- Floor of a survey drone's electronics bay. It ties four arm brackets together and takes the landing legs' load. 100 a year.
- Datum: centre of its underside; x right as seen from in front, y to the tail, z up.
- Brackets stand on the diagonals. Each foot rests on the floor, with two 4.3 mm holes 91 mm out and 11 mm either side of the diagonal; nuts go on from above. Each bracket's wings lie at z = 36, with M3 screws from above, 92 mm from the centre lines and 28 and 42 mm along each side.
- M4 leg bolts come from below at x = ±56, y = ±30 and ±54, and are tightened from below only.
- Loads: 220 N up at each pair of leg bolts; 60 N of lift on each bracket, acting 600 mm from the centre.
- Four battery leads enter at the rear, 26 mm up; their 21 x 10 mm plugs must pass. A lead clamp hangs from two screws at x = ±18, y = 92.
- Two 1.5 mm aerial leads leave, at the front and the rear. A cable seal, 15 mm across, pokes up at (-60, 15).
- It is lowered through a 268 mm round hatch, cut flat 126 mm behind the centre.

A flat sheet would bend between legs and brackets, so I fold it into a pan: four walls 96 mm long, with lips turned outwards at z = 36 where the wings lie. The open corners leave room for the brackets, which close the ring.

The sheet is 1.5 mm 5052-H32, laser-cut and folded. It takes an inside radius of one thickness, where 6061-T6 would be likely to crack. Tumbling breaks the cut edges, which matters where leads pass.

Nobody can hold a nut while the leg bolts turn, so the holes there are 5.4 mm for M4 clinch nuts. The lips have 4.2 mm holes for M3 clinch nuts, and the feet get pressed-in studs. The rear window is 35 x 12 mm, which passes a 21 x 10 plug. The aerial leads have 6 mm holes for grommets, and an 18 mm hole clears the cable seal. Across the corners of its lips the pan measures 220 mm, so it passes the hatch.

CAD program (FreeCAD, mm):

```python
"""Floor plate. A pan: its four walls and their lips join the brackets into a ring. z = 0 is its underside."""

import FreeCAD as App
import Part
from FreeCAD import Vector

STUB_ANGLES = (45, 135, 225, 315)
BELLY_Z = -54
LEG_SPACER = (4.3, 8, 3)  # through the belly: the pan stands clear of the shell's uneven inside, and no bolt clamps nylon
PAN_T, PAN_HALF, PAN_CORNER, PAN_WALL_L, PAN_LIP = 1.5, 84, 100, 96, 15  # its bends have an inside radius of one thickness
LIP_SCREW_X, LIP_SCREW_YS = 92, (28, 42)
PAN_WINDOW, PAN_WINDOW_Z, PAN_GROMMET_HOLE = (35, 12, 3), -26.5, 18  # the window behind passes a battery plug
COAX_GROMMET, COAX_HOLES, COAX_Z = (6, 4, 9, 1.5), ((270, 0), (90, 34)), -28  # hole, bore and flange; wall and place for each receiver aerial's lead
ROOT_PLATE_T = 3
FOOT_STUD_AT = (91, 11)
CLINCH_HOLE = {3: 4.2, 4: 5.4}
FLOOR_Z = BELLY_Z + LEG_SPACER[2]
TRAY_Z = -12
CORD_GRIP_SCREW_PITCH = 36
LIP_Z = TRAY_Z - ROOT_PLATE_T
GROMMET_AT = (-60, 15)
LEG_Y, LEG_CLAMP_X, LEG_BOLT_PITCH = 42, 56, 24  # each left leg runs on into the right one under the belly, and has no holes
CLEAR = {2: 2.4, 2.5: 2.9, 3: 3.4, 4: 4.3}  # clearance holes for screws
Z_AXIS = Vector(0, 0, 1)


def facing(at, way, x_dir):
    """A place whose z axis points that way."""
    return App.Placement(at, App.Rotation(x_dir, way.cross(x_dir), way, "ZXY"))


CLAMP_PLACES = [(sx * LEG_CLAMP_X, sy * LEG_Y) for sx in (1, -1) for sy in (1, -1)]
LEG_BOLT_HOLES = [Vector(x, y + side * LEG_BOLT_PITCH / 2, 0) for x, y in CLAMP_PLACES for side in (-1, 1)]


def at_corners(points):
    """A bracket's points, in all four corners of the pan."""
    return [App.Rotation(Z_AXIS, a).multVec(p) for a in STUB_ANGLES for p in points]


def on_lip(x, y, side):
    """A point of the lip on that side of a bracket, seen from the bracket: x is out from the centre, y along the lip."""
    return App.Rotation(Z_AXIS, side * 45).multVec(Vector(x, -side * y, 0))


WING_HOLES = [on_lip(LIP_SCREW_X, y, side) for side in (-1, 1) for y in LIP_SCREW_YS]
FOOT_HOLES = [Vector(FOOT_STUD_AT[0], side * FOOT_STUD_AT[1], 0) for side in (-1, 1)]


def drills(holes):
    return [Part.makeCylinder(d / 2, depth + 1, Vector(0, 0, -depth)).transformed(place.toMatrix()) for place, d, depth in holes]


PAN_H, PAN_FLAT = LIP_Z - FLOOR_Z, PAN_HALF - 2 * PAN_T
PAN_SIDES = (0, 90, 180, 270)
PAN_REAR = PAN_SIDES[1]
CORD_GRIP_SCREWS = [Vector(side * CORD_GRIP_SCREW_PITCH / 2, LIP_SCREW_X, 0) for side in (-1, 1)]


def on_wall(side, along, z):
    """A place on the outside of that wall of the pan; its x runs along the wall, and its y up."""
    turn = App.Placement(Vector(0, 0, 0), App.Rotation(Z_AXIS, side))
    return turn * facing(Vector(PAN_HALF, along, z), Vector(1, 0, 0), Vector(0, 1, 0))


def upright_holes(places, d):
    """Cylinders through the pan's whole height."""
    return [Part.makeCylinder(d / 2, PAN_H + 2, Vector(p.x, p.y, -1)) for p in places]


def pan_floor():
    floor = Part.makeBox(2 * PAN_FLAT, 2 * PAN_FLAT, PAN_T, Vector(-PAN_FLAT, -PAN_FLAT, 0))
    corners = Part.makeBox(2 * PAN_CORNER, 2 * PAN_CORNER, PAN_T, Vector(-PAN_CORNER, -PAN_CORNER, 0))
    floor = floor.common(corners.rotated(Vector(0, 0, 0), Z_AXIS, STUB_ANGLES[0]))
    holes = []
    for places, d in ((LEG_BOLT_HOLES, CLINCH_HOLE[4]), (at_corners(FOOT_HOLES), 4), ([Vector(*GROMMET_AT, 0)], PAN_GROMMET_HOLE)):
        holes += upright_holes(places, d)
    return floor.cut(holes)


floor, inner, edge = pan_floor(), PAN_HALF - PAN_T, PAN_HALF + PAN_LIP

outline = [(PAN_FLAT - 1, 0), (PAN_HALF, 0), (PAN_HALF, PAN_H - PAN_T), (edge, PAN_H - PAN_T), (edge, PAN_H), (inner, PAN_H), (inner, PAN_T), (PAN_FLAT - 1, PAN_T)]
profile = Part.makePolygon([Vector(x, -PAN_WALL_L / 2, z) for x, z in outline + outline[:1]])
wall = Part.Face(profile).extrude(Vector(0, PAN_WALL_L, 0))
for (x, z), r in (((PAN_HALF, 0), 2 * PAN_T), ((inner, PAN_T), PAN_T), ((PAN_HALF, PAN_H - PAN_T), PAN_T), ((inner, PAN_H), 2 * PAN_T)):
    corner = Vector(x, 0, z)
    wall = wall.makeFillet(r, [e for e in wall.Edges if e.CenterOfMass.distanceToPoint(corner) < 0.01])

pan = floor.multiFuse([wall.rotated(Vector(0, 0, 0), Z_AXIS, a) for a in PAN_SIDES]).removeSplitter()

window_l, window_h, window_r = PAN_WINDOW
window = Part.makeBox(window_l, window_h, PAN_T + 1, Vector(-window_l / 2, -window_h / 2, -PAN_T))
window = window.makeFillet(window_r, [e for e in window.Edges if abs(e.Length - PAN_T - 1) < 0.01])
window = window.transformed(on_wall(PAN_REAR, 0, PAN_WINDOW_Z - FLOOR_Z).toMatrix())

cuts = [window]
cuts += drills([(on_wall(*at, COAX_Z - FLOOR_Z), COAX_GROMMET[0], PAN_T) for at in COAX_HOLES])
cuts += upright_holes(at_corners(WING_HOLES), CLINCH_HOLE[3])
cuts += upright_holes(CORD_GRIP_SCREWS, CLEAR[3])

result = pan.cut(cuts).removeSplitter()
Part.show(result)
```
